This is the turning post of a drone arm that folds through 134°, anticlockwise seen from above. The datum is where the arm's axis meets the vertical fold axis. Flanged bushes face the post at 51.5 mm below and 47.5 mm above. From each end comes a hollow pivot with a 20 mm shank, 10 mm of it inside the post, and an M18 × 1 nose. The arm's sleeve has a spigot 20 mm in diameter and 31 mm long, whose shoulder sits at 46 mm; a 3 mm pin enters it from below at 34 mm. Between the spigot and the post's bore sits a plastic bush for the leads, 14 mm across, with a flange 20 mm across and 1 mm thick.

Opposite the arm, 26 mm below its axis, a hardened bolt with a 5° half-angle cone locks the post; its 7 mm tip stops 8.5 mm from the fold axis. The same bolt holds the arm folded. A fixed nose, 8 mm wide and 6 mm high, reaches to 10.5 mm from the axis, 43.5 mm up, and must stop the arm 1° beyond either position.

Six leads pass from the top out into the arm. Thrust bends the post by 44 N m; handling twists it by 40 N m. Yearly need: 400.

Everything in this post is placed from two crossing axes, so it is milled from one piece of 7075. A welded or bonded joint would sit where the bending is greatest.

The upright is 27 mm in diameter and 98.7 mm long, which leaves 0.15 mm at each bush. A 17 mm bore carries the leads. Each end has a 20 mm seat and an M18 thread, and the wall is 3.5 mm at its thinnest there. The arm's stub is 25 mm across, bored 20.1 mm for the bonded spigot, with a 3 mm pin hole that clocks it. Bending at its root is about 42 N m / 893 mm³ = 47 MPa, and a 3 mm fillet eases the corner.

A tapered hole matches the bolt's cone, so the spring takes up all play between the two in flight; the bolt's 0.03 mm in its guide and the pivots' 0.06 mm or so in their bushes remain. For stowage an 8 mm flat-bottomed seat, 3.5 mm deep, lies 134° round; it leaves 1.5 mm before the cable bore. An 8 mm deep sector cut from the top gives the nose its two stop faces. It also takes away half the wall round the upper seat, all but the last 2 mm of its depth; thrust presses the pivot with about 0.4 kN towards the arm, where the wall stands. Handling is harsher: at either stop the nose takes 40 N m / 11.7 mm = 3.4 kN, and the upper pivot answers with about 3.2 kN towards the open side. Only the last 2 mm of the seat and the thread hold it there. The load acts 13.4 mm above the middle of that rim and the thread grips 5.7 mm below it, so the rim bears 3.2 kN × 19.1 / 5.7 = 10.7 kN; on 20 × 2 mm that is about 270 MPa, and 7075 yields at about 500 MPa.

The part in CadQuery (millimetres):

```python
"""Side post."""

import math
import cadquery as cq

ARM_Z = 414
FOLDS = (115, 134)  # the arms wrap anticlockwise round the fuselage: two across nose and tail, two along its sides
PIN_PRESS = 0.02
DECK_Z, DECK_T, WALL_H = 352, 2, 108
FLOOR_Z = DECK_Z + DECK_T
ROOF_Z = FLOOR_Z + WALL_H
LUG_T = 6
BUSH_FLANGE_T = 2.5
PIVOT_D = 20
POST_D, POST_BORE, POST_SEAT, POST_THREAD = 27, 17, 10, 20
POST_PLAY = 0.15  # to each bush's flange
POST_Z = FLOOR_Z + LUG_T + BUSH_FLANGE_T + POST_PLAY
POST_L = ROOF_Z + DECK_T - BUSH_FLANGE_T - POST_Z - POST_PLAY
PIVOT_THREAD = 18
STUB_D, STUB_U, STUB_BLEND, SPIGOT_D, SPIGOT_L, STUB_BORE = 25, 46, 3, 20, 31, 14
CABLE_BUSH = (12, 7, 1)  # bore, length and flange of the plastic bush where the loom turns into the arm
SPIGOT_SEAT = SPIGOT_L + CABLE_BUSH[2] + 0.2
LOCK_Z = 388
LOCK_TIP, LOCK_TAPER, LOCK_NOSE = 7, 5, 6.5  # the bolt's self-locking cone: small end, half angle, length
LOCK_U, STOW_SEAT = -POST_BORE / 2, (8, 3.5)  # the cone's tip; the blind seat that holds the folded arm
STOP = (8, 6)
STOP_NOTCH = 8
OVERRUN = 1  # degrees from each lock position to its stop, so that the bolt always finds its seat
ROOT_PIN_U, ROOT_PIN_D = 34, 3
LEAD_IN = 0.4


def polar(r, angle):
    return r * math.cos(math.radians(angle)), r * math.sin(math.radians(angle))


def stop_notch(fold):
    """The sector at the post's top that the fixed nose sweeps."""
    reach = POST_D
    a, b = cq.Vector(*polar(1, 180 - fold - OVERRUN)), cq.Vector(*polar(1, 180 + OVERRUN))
    root = (a + b).normalized() * (-STOP[0] / 2 / math.sin(math.radians(fold / 2 + OVERRUN)))
    return [(p.x, p.y) for p in (root, root + a * reach, (a + b) * reach, root + b * reach)]


def cone_radius(run):
    """Of the lock bolt's nose and its seat, so far from the tip."""
    return LOCK_TIP / 2 + run * math.tan(math.radians(LOCK_TAPER))


def hinge_post(fold):
    # Its origin is where the arm's axis meets the fold axis
    low = POST_Z - ARM_Z
    top = low + POST_L
    stub = cq.Workplane("YZ").circle(STUB_D / 2).extrude(STUB_U)
    post = (
        cq.Workplane("XY", origin=(0, 0, low))
        .circle(POST_D / 2)
        .extrude(POST_L)
        .rotate((0, 0, 0), (0, 0, 1), 240)  # turns the seam away from the stub
        .union(stub)
        .edges("not (%LINE or %CIRCLE)")
        .fillet(STUB_BLEND)
    )
    post = post.faces(">Z").workplane(origin=(0, 0, 0)).hole(POST_BORE)
    for end in (">Z", "<Z"):
        post = (
            post.faces(end).workplane(origin=(0, 0, 0))
            .hole(PIVOT_THREAD, POST_THREAD)
            .faces(end).workplane(origin=(0, 0, 0))
            .cskHole(PIVOT_D, PIVOT_D + 2 * LEAD_IN, 90, POST_SEAT)
        )
    post = (
        post.faces(">X").workplane(origin=(0, 0, 0))
        .hole(STUB_BORE, STUB_U)
        .faces(">X").workplane(origin=(0, 0, 0))
        .cskHole(SPIGOT_D + 0.1, SPIGOT_D + 0.1 + 2 * LEAD_IN, 90, SPIGOT_SEAT)
    )
    notch = cq.Workplane("XY", origin=(0, 0, top)).polyline(stop_notch(fold)).close().extrude(-STOP_NOTCH)
    # The lock's tapered seat for flight and its blind one for transport
    lock_seat = cq.Workplane(
        obj=cq.Solid.makeCone(
            cone_radius(-2),
            cone_radius(LOCK_NOSE),
            LOCK_NOSE + 2,
            cq.Vector(LOCK_U + 2, 0, LOCK_Z - ARM_Z),
            cq.Vector(-1, 0, 0),
        )
    )
    stow_plane = cq.Plane(
        origin=(*polar(POST_D / 2, 180 - fold), LOCK_Z - ARM_Z),
        xDir=(0, 0, 1),
        normal=(*polar(1, 180 - fold), 0),
    )
    stow_seat = cq.Workplane(stow_plane).circle(STOW_SEAT[0] / 2).extrude(-STOW_SEAT[1])
    root_pin = (
        cq.Workplane("XY", origin=(ROOT_PIN_U, 0, -STUB_D / 2))
        .circle((ROOT_PIN_D - PIN_PRESS) / 2)
        .extrude(STUB_D / 2)
    )
    return post.cut(notch).cut(lock_seat).cut(stow_seat).cut(root_pin)


def make_side_post():
    return hinge_post(FOLDS[1])


result = make_side_post()
```
